A 17 kg battery pack stands on the steel floor of a driverless carrier, under a strap that crosses it from side to side. This part locates the pack. The datum is the middle of the pack's footprint.

- The pack is 300 mm across the vehicle and 190 mm along it, and lifts straight up for service.
- The floor has four M5 threads, on 352 mm across and 36 mm along.
- The strap's feet come down over those threads, from 151.5 to 189.5 mm each side, and must stand level with the pack's underside.
- The strap's legs hold the pack sideways. This part must hold it fore and aft, against stops at 1.3 m/s², which is 22 N.
- Frame walls stand 200 mm to each side, and the motors begin 123 mm behind the datum.
- Dry indoor use, 200 a year.

Only the front and rear of the pack need holding, so a channel with two lips is enough. It is 2 mm DC01, cut by laser, folded twice and powder coated. The open ends leave room for the strap.

The lips stand 25 mm high and 194 mm apart inside. The bends have a 2 mm inner radius, so the flat between them is exactly the pack's 190 mm. The pack sits on the flat and not on the curves, with 2 mm free at each lip for lifting it out.

Across the vehicle the channel is 379 mm long. It runs under both strap feet, which puts them level with the pack's underside and lets the same four screws hold strap and tray. That leaves 10.5 mm to each wall.

The four holes are 6.6 mm for M5 screws, which takes up small errors between three pieces.

The part in OpenSCAD (millimetres):

```openscad
// Battery tray. The origin lies on the vehicle's floor, 2 mm straight below the datum.

$fn = 96;

SKIN = 2;  // the tray's sheet, and its inner bend radius
BATTERY = [300, 190, 180];
STRAP_FOOT = 38;
STRAP_SCREWS = [352, 36];
STRAP_SPAN = BATTERY[0] + 3;
BATTERY_LIP = 25;
CLEAR_6 = 6.6;  // clearance hole
SIDES = [1, -1];
eps = 0.01;

half = BATTERY[1] / 2 + 2 * SKIN;

// The four corners of a pattern of holes.
module grid(size) {
    for (i = SIDES, j = SIDES)
        translate([i * size[0] / 2, j * size[1] / 2])
            children();
}

// Section of a trough with rounded bottom corners.
module trough(half_width, bottom, top, radius) {
    hull() {
        for (i = SIDES)
            translate([i * (half_width - radius), bottom + radius])
                circle(radius);
        translate([-half_width, bottom + radius])
            square([2 * half_width, top - bottom - radius]);
    }
}

// Section of the sheet, with square bends.
module folded(thickness) {
    difference() {
        trough(half, 0, BATTERY_LIP, 2 * thickness);
        trough(half - thickness, thickness, BATTERY_LIP + eps, thickness);
    }
}

module tray() {
    difference() {
        rotate([90, 0, 90])
            linear_extrude(STRAP_SPAN + 2 * STRAP_FOOT, center = true)
                folded(SKIN);
        grid(STRAP_SCREWS)
            translate([0, 0, -eps])
                cylinder(h = SKIN + 2 * eps, d = CLEAR_6);
    }
}

tray();
```
